One frame in a drone's body receives both plug-in wings and supports the rear of the gas cylinder; 60 a year. Station y runs from the tail's tip, z from the hull's seam, x from the middle. Each wing has a 20 mm spar at y 875, z 19.5 at the middle, rising 1.6° outward and ending at x 97, and a 6 mm pin 80 mm ahead of it and 1.2 mm higher. The spar is locked from above by an M5 thumb screw at x 110, and meets a round lamp plug of 10 x 12 mm at its end. The cylinder, 200 mm across with its axis at z 68, lies on a 3 mm rubber pad at y 956, under a strap with M4 screws at x ±113, z 62. Its rear end is a dome that starts at y 852, is 165 mm across at y 886 and reaches full width at y 938. Keel nuts (M3) are at x ±94, y 858 and 928, z -20; the keel is 166 mm wide inside. The shell, about 320 mm wide, has M3 screws at y 908, z 28. Strips 1.5 mm thick, the laps, line the hull's seam from z -9 to 7, and the frame has to pass them from above. A wing lifts up to 10 N at x 450. A hard landing puts 75 N on the saddle.

Spars, pins, cylinder and shell all have to stand true to each other, so one sintered PA12 piece replaces a set of brackets. It is built with the saddle lying in the layers.

Each spar slides about 60 mm deep into a 20.4 mm bore with a 3.3 mm wall. The wing's 10 N, some 290 mm outside the shell, make 2.9 N m, which the bore takes as a couple of about 70 N. The separate pin hole stops the wing from twisting. A bulkhead joins both bores under the cylinder and carries the bending across. It is 6 mm thick at its rim and 2 mm in its pocket.

The saddle has a radius of 103 mm, the cylinder plus its pad, and is 24 mm long for a 20 mm strap. It dips into the keel, since the cylinder lies low, and is pocketed to 2.5 mm walls. Feet 6 mm thick take the keel's screws. Threaded inserts serve all other screws, which are undone in service.

CAD program (CadQuery, mm):

```python
"""Wing frame. The cylinder's rear saddle, and the sockets of both wings on a bulkhead that carries their bending across."""

import math
import cadquery as cq

SIDES = (1, -1)
GLUE = 0.1  # bond line
PLAY = 0.2  # on each side of a raw tube in a printed seat
CLEAR = {3: 3.4, 4: 4.5, 5: 5.5}  # clearance holes, ISO 273
INSERT_LENGTH = {3: 5, 4: 6, 5: 7}
LENGTH, BELLY, SKIN = 1376, 116, 0.8
FLAT_FROM, FLAT_TO = 262, 1104  # the flat floor of the belly
HULL = [  # station, half width at the chine, height, depth, half width of the floor
    (0, 0, 0, 0, 0),
    (28, 61, 18, 44, 38),
    (96, 98, 37, 79, 64),
    (190, 120, 61, 104, 86),
    (FLAT_FROM, 132, 81, BELLY, 99),
    (385, 146, 113, BELLY, 107),
    (580, 161, 158, BELLY, 114),
    (785, 163, 196, BELLY, 114),
    (990, 154, 215, BELLY, 108),
    (FLAT_TO, 144, 212, BELLY, 100),
    (1190, 133, 200, 106, 90),
    (1280, 116, 170, 80, 76),
    (1349, 81, 108, 44, 52),
    (LENGTH, 0, 0, 0, 0),
]
CROWN_FLANK, CROWN_TOP, TUMBLEHOME, BILGE = 0.82, 0.7, 0.08, 0.12  # the section's shape, as parts of its sizes
SHELL_FIT, SEAM = 0.15, 0.2  # between the shells and the formers, and between both shells
LAP = 1.5
LAP_TOP = 7
LAP_LEAN = 1.6
SHEET = 1
KEEL_HALF = 84
KEEL_TOP = -20
LIP_EDGE = 102
LIP_SCREW = 94
FORMER = 8
FORMER_BAND = 11
FOOT = 6
WING_POST_AT = 908
SHELL_SCREWS = {WING_POST_AT: 28}  # station: height
SADDLE_FROM, SADDLE_TO, SADDLE_BOTTOM, SHOULDER, WALL = 944, 968, -55, 62, 2.5
WING_FRAME_FROM, WING_FRAME_SCREWS = 852, (858, 928)
BULKHEAD_FROM, BULKHEAD_TO, BULKHEAD_TOP, BULKHEAD_R = 880, 886, 34, 86
BULKHEAD_RIM, BULKHEAD_WEB, BULKHEAD_POCKET = 6, 2, 138  # the pocket reaches so far to each side
TANK_D = 200
TANK_Z = 68
PAD = 3
STRAP_SCREW_X = 113
STRAPS_AT = (956, 1118)
SPAR_AT, WING_Z, INCIDENCE, DIHEDRAL = 875, 11.5, 3, 1.6
SPAR_D = 20
SPAR_Z = 8
SPAR_FROM = 97
SPAR_LOCK_X = 110
SPAR_LOCK_SEAT = 19.5
WING_PIN_Y = 80
WING_PIN_Z = 5
WING_PIN_FROM = 136
JACK_D = 10
JACK_LENGTH = 12
SUNK = cq.Location((0, 0, -SKIN - SHELL_FIT))


def wing_place(side):
    return (cq.Location((0, SPAR_AT, WING_Z))
            * cq.Location((0, 0, 0), (0, 1, 0), -side * DIHEDRAL)
            * cq.Location((0, 0, 0), (1, 0, 0), INCIDENCE))


def spar_place(side):
    """z runs outward along a wing's spar."""
    return wing_place(side) * cq.Location((0, 0, SPAR_Z), (0, 1, 0), side * 90)


def spar_lock_place(side):
    return wing_place(side) * cq.Location((side * SPAR_LOCK_X, 0, SPAR_Z + SPAR_LOCK_SEAT))


def wing_pin_place(side):
    return wing_place(side) * cq.Location((0, WING_PIN_Y, WING_PIN_Z), (0, 1, 0), side * 90)


def rod(place, diameter, start, end):
    """A cylinder along the z axis of a place."""
    return cq.Workplane(cq.Plane(place)).workplane(offset=start).circle(diameter / 2).extrude(end - start)


def block(xs, ys, zs):
    return (cq.Workplane("XY")
            .box(abs(xs[1] - xs[0]), abs(ys[1] - ys[0]), abs(zs[1] - zs[0]), centered=False)
            .translate((min(xs), min(ys), min(zs))))


def insert_hole(place, thread):
    return rod(place, thread + 1, -INSERT_LENGTH[thread] - 2, 1)


def across(station):
    """The plane across the fuselage at a station; its normal points aft."""
    return cq.Workplane("XZ", origin=(0, station, 0))


def slopes_of(rows):
    """At each row, the slopes of smooth curves through the rows that never overshoot them."""
    spans = [b[0] - a[0] for a, b in zip(rows, rows[1:])]
    rates = [[(v - u) / h for u, v in zip(a[1:], b[1:])] for a, b, h in zip(rows, rows[1:], spans)]
    between = [[3 * (g + h) / ((2 * h + g) / p + (h + 2 * g) / q) if p * q > 0 else 0 for p, q in zip(a, b)] for a, b, g, h in zip(rates, rates[1:], spans, spans[1:])]
    return [rates[0], *between, rates[-1]]


def faired(rows, slopes, x):
    """The values at x on the curves through the rows with these slopes."""
    k = min(max(sum(row[0] <= x for row in rows) - 1, 0), len(rows) - 2)
    h = rows[k + 1][0] - rows[k][0]
    t = (x - rows[k][0]) / h
    return [(1 + 2 * t) * (1 - t) ** 2 * a + t * (1 - t) ** 2 * h * p + t * t * (3 - 2 * t) * b + t * t * (t - 1) * h * q
            for a, b, p, q in zip(rows[k][1:], rows[k + 1][1:], slopes[k], slopes[k + 1])]


def crown(half, height, depth, floor):
    """The section above the chine: the control points of one arch."""
    right = [(half, 0), (half - TUMBLEHOME * height, CROWN_FLANK * height), (CROWN_TOP * half, (1.6 - CROWN_FLANK / 2) * height)]
    return right + [(-x, z) for x, z in right[::-1]]


def bilge(half, height, depth, floor):
    """The sloping side below the chine."""
    return [(half, 0), (floor + BILGE * (half - floor), (BILGE - 1) * depth)]


def on_curve(points, t):
    """The point at t on the Bezier curve with these control points."""
    n = len(points) - 1
    return [sum(math.comb(n, k) * (1 - t) ** (n - k) * t ** k * v for k, v in enumerate(values)) for values in zip(*points)]


def hull_rows(inset):
    """The rows of the hull, inset from its skin."""
    rows = [(inset, 0, 0, 0, 0)]
    for (y, half, height, depth, floor), slopes in zip(HULL[1:-1], slopes_of(HULL)[1:]):
        side, up, down, edge = (inset * math.hypot(1, slope) for slope in slopes)
        lean = (half - floor) / depth
        rows.append((y, half - side * math.hypot(1, lean / 2), height - up, depth - down, floor - edge * math.hypot(1, lean) + down * lean))
    return [*rows, (LENGTH - inset, 0, 0, 0, 0)]


def hull_row(station, inset=0):
    rows = hull_rows(inset)
    return faired(rows, slopes_of(rows), station)


def skin_point(section, station, t, side=1, inset=0):
    """A point on the hull's surface, inset from its skin."""
    x, z = on_curve(section(*faired(hull_rows(inset), slopes_of(HULL), station)), t)
    return cq.Vector(side * x, station, z)


def outside(inset):
    """What lies beside the hull along this frame: one solid for each side of the crown and of the bilge.
    Their surfaces run on a little past the chine, where they cross."""
    solids = []
    for side in SIDES:
        for section, start, end in ((crown, -0.02, 0.1), (bilge, -0.1, 0.3)):
            grid = [[skin_point(section, y, start + (end - start) * k / 12, side, inset) for k in range(13)] for y in range(840, 981, 10)]
            face = cq.Face.makeSplineApprox(grid, tol=1e-3, minDeg=3, maxDeg=8)
            solids.append(cq.Workplane(obj=cq.Solid.extrudeLinear(face, cq.Vector(side * 100, 0, 0))))
    return solids


def shell_screw_place(station, side):
    """Where a level line from inside comes out of the upper shell; z is square to the skin."""
    low, high = 0, 0.1
    for _ in range(50):
        t = (low + high) / 2
        if skin_point(crown, station, t).z < SHELL_SCREWS[station] - SEAM:
            low = t
        else:
            high = t
    along = skin_point(crown, station + 0.1, t, side) - skin_point(crown, station - 0.1, t, side)
    up = skin_point(crown, station, t + 1e-4, side) - skin_point(crown, station, t - 1e-4, side)
    hit = skin_point(crown, station, t, side) + cq.Vector(0, 0, SEAM)
    return cq.Location(cq.Plane(hit, along, along.cross(up) * side))


def opening(station, band):
    """The room inside a former's band, above its feet."""
    arch = crown(*hull_row(station, SKIN + band))
    foot = arch[0][0] - 9
    return (across(station)
            .bezier(arch)
            .lineTo(-foot, KEEL_TOP + FOOT)
            .lineTo(foot, KEEL_TOP + FOOT)
            .close()
            .extrude(FORMER, both=True))


def post(station, side):
    """A post against the upper shell, for its screw."""
    inner = hull_row(station)[0] - 26
    return block((side * inner, side * 200), (station - FORMER / 2, station + FORMER / 2),
                 (KEEL_TOP, SHELL_SCREWS[station] + 8)).cut(opening(station, FORMER_BAND))


inside = KEEL_HALF - SHEET - 1
pocket = hull_row(SADDLE_TO)[0] - 14


def outline(half, top):
    """The frame's section, with its underside along the keel."""
    return [(-half, KEEL_TOP), (-inside, KEEL_TOP), (-inside + 30, SADDLE_BOTTOM), (inside - 30, SADDLE_BOTTOM),
            (inside, KEEL_TOP), (half, KEEL_TOP), (half, top), (-half, top)]


def tank_round(station, radius, length):
    """A cylinder around the tank's axis, aft from a station."""
    return across(station).center(0, TANK_Z).circle(radius).extrude(length)


# saddle
saddle_pocket = (
    across(SADDLE_TO)
    .polyline([(-pocket, SHOULDER - 10), (-pocket, KEEL_TOP + WALL), (-inside + 1, KEEL_TOP + WALL), (-inside + 31, SADDLE_BOTTOM + WALL),
               (inside - 31, SADDLE_BOTTOM + WALL), (inside - 1, KEEL_TOP + WALL), (pocket, KEEL_TOP + WALL), (pocket, SHOULDER - 10)])
    .close()
    .extrude(SADDLE_TO - SADDLE_FROM - WALL)
    .cut(tank_round(SADDLE_TO + 1, TANK_D / 2 + PAD + WALL, SADDLE_TO - SADDLE_FROM + 2))
)
saddle = (
    across(SADDLE_TO)
    .polyline(outline(200, SHOULDER))
    .close()
    .extrude(SADDLE_TO - SADDLE_FROM)
    .cut(saddle_pocket)
    .cut(tank_round(SADDLE_TO + 1, TANK_D / 2 + PAD, SADDLE_TO - SADDLE_FROM + 2))
)

# bulkhead
bulkhead_pocket = (
    across(BULKHEAD_TO)
    .polyline(outline(BULKHEAD_POCKET + BULKHEAD_RIM, BULKHEAD_TOP))
    .close()
    .offset2D(-BULKHEAD_RIM, "intersection")
    .extrude(BULKHEAD_TO - BULKHEAD_FROM - BULKHEAD_WEB)
    .cut(tank_round(BULKHEAD_TO + 1, BULKHEAD_R + BULKHEAD_RIM, BULKHEAD_TO - BULKHEAD_FROM + 2))
)
bulkhead = (
    across(BULKHEAD_TO)
    .polyline(outline(200, BULKHEAD_TOP))
    .close()
    .extrude(BULKHEAD_TO - BULKHEAD_FROM)
    .cut(tank_round(BULKHEAD_TO + 1, BULKHEAD_R, BULKHEAD_TO - BULKHEAD_FROM + 2))
    .cut(bulkhead_pocket)
)

# sockets, floor, feet and posts
frame = saddle.union(bulkhead)
for side in SIDES:
    frame = (
        frame
        .union(block((side * (KEEL_HALF + 2), side * 200), (WING_FRAME_FROM, SADDLE_FROM + 1), (KEEL_TOP, KEEL_TOP + 2)))
        .union(block((side * (KEEL_HALF + 2), side * (LIP_EDGE + 4)), (WING_FRAME_FROM, SADDLE_FROM + 1), (KEEL_TOP, KEEL_TOP + FOOT)))
        .union(rod(spar_place(side), SPAR_D + 7, SPAR_FROM - WALL, 200))
        .union(rod(spar_place(side), JACK_D + 2 * WALL, SPAR_FROM - JACK_LENGTH - 2, SPAR_FROM))
        .union(rod(spar_lock_place(side), 12, -SPAR_LOCK_SEAT, 0))
        .union(rod(wing_pin_place(side), 12, WING_PIN_FROM - 4, 200))
        .union(post(WING_POST_AT, side))
    )

# the shells around it, and what it leaves free for the laps, so that it passes them from above
for beside in outside(SKIN + SHELL_FIT):
    frame = frame.cut(beside.translate((0, 0, SEAM)))
laps = block((-200, 200), (WING_FRAME_FROM - 1, SADDLE_TO + 1), (KEEL_TOP - 1, LAP_TOP + 2 * PLAY))
for beside in outside(SKIN + GLUE + LAP + LAP_LEAN):
    frame = frame.cut(laps.intersect(beside))

# bores and screw holes
for side in SIDES:
    spar = spar_place(side)
    frame = (
        frame
        .cut(rod(spar, SPAR_D + 2 * PLAY, SPAR_FROM, 200))
        .cut(rod(wing_pin_place(side), 6 + 2 * PLAY, WING_PIN_FROM - 1, 200))
        .cut(rod(spar, JACK_D + 2 * GLUE, SPAR_FROM - JACK_LENGTH, 200))
        .cut(rod(spar, 6, SPAR_FROM - JACK_LENGTH - 3, 200))
        .cut(rod(spar_lock_place(side), 6, -SPAR_LOCK_SEAT, 0))
        .cut(insert_hole(shell_screw_place(WING_POST_AT, side) * SUNK, 3))
        .cut(insert_hole(cq.Location((side * STRAP_SCREW_X, STRAPS_AT[0], SHOULDER)), 4))
    )
    for y in WING_FRAME_SCREWS:
        frame = frame.cut(rod(cq.Location((side * LIP_SCREW, y, KEEL_TOP)), CLEAR[3], 0, FOOT))

result = frame
```
